We wind a meter's moving coil on this piece, and it should also damp the pointer. Aim for 0.7 to 1.0 of critical damping.

Datum: centre of a fixed magnet core, z along the pivots. The core is 12.04 mm across and 10 mm long; a yoke ring of 15.2 mm bore surrounds it. The coil turns between them in a field of about 0.16 T and must clear both by 0.25 mm. The moving parts have an inertia of 18.6 g mm² in all, and the springs a stiffness of 2.55 µNm per radian.

The winding is 160 turns of enamelled wire, 0.06 mm over the enamel, and must not short to the former. Pivot bases sit on the coil's ends at z ±6.3. Each straddles it with a slot 3.05 mm wide. The need is 100,000 a year.

Damping comes from eddy currents, so the former has to be a closed ring of good conductor. I slice it from seamless 1050 aluminium tube and flange both rims outward, which gives a channel for the wire. Anodising insulates it.

It is 3 mm wide to fit the bases' slots. The walls are 0.3 mm and so are the rims, leaving a channel of 2.4 x 0.3 mm. That is 0.72 mm² for wire that needs 160 x 0.06² = 0.58 mm².

The outside of the channel's floor is 13.5 x 12 mm. The inner face then clears the core by 0.43 mm, and the rims' corners clear the yoke by 0.39 mm.

The ring's section is 1.08 mm² over a path of 49 mm, or 1.3 mΩ. With (0.16 T x 10 mm x 13.2 mm)² / 1.3 mΩ the damping is about 0.35 µNm s. Critical is 0.44, so the ratio is 0.8, to be confirmed by test. The corners are rounded to 1 mm for the wire.

CAD program (FreeCAD, mm):

```python
"""Coil former."""

import FreeCAD as App
import Part
from FreeCAD import Vector

FORMER, FORMER_T, FORMER_R, WINDING_T = (3, 13.5, 12), 0.3, 1, 0.3
WINDING_W = FORMER[0] - 2 * FORMER_T


def block(width, offset_by):
    """A rounded block, offset from the outside of the channel's floor."""
    size = Vector(width, FORMER[1] + 2 * offset_by, FORMER[2] + 2 * offset_by)
    box = Part.makeBox(size.x, size.y, size.z, size * -0.5)
    corners = [e for e in box.Edges if e.BoundBox.XLength > width / 2]
    return box.makeFillet(FORMER_R + offset_by, corners)


def loop(width, inner, outer):
    """A band round the magnet, between two offsets from the outside of the channel's floor."""
    return block(width, outer).cut(block(width, inner))


def make_winding():  # 160 turns, 70 ohm: 1.1 mA in 0.16 T gives 4 uNm at full scale
    return loop(WINDING_W, 0, WINDING_T)


former = loop(FORMER[0], -FORMER_T, WINDING_T).cut(make_winding())
ends = [f for f in former.Faces if abs(abs(f.CenterOfMass.x) - FORMER[0] / 2) < 1e-4]
bore_edges = [
    edge
    for end in ends
    for wire in end.Wires
    if not wire.isSame(end.OuterWire)
    for edge in wire.Edges
]
former = former.makeFillet(FORMER_T - 0.05, bore_edges)

result = former
Part.show(result)
```
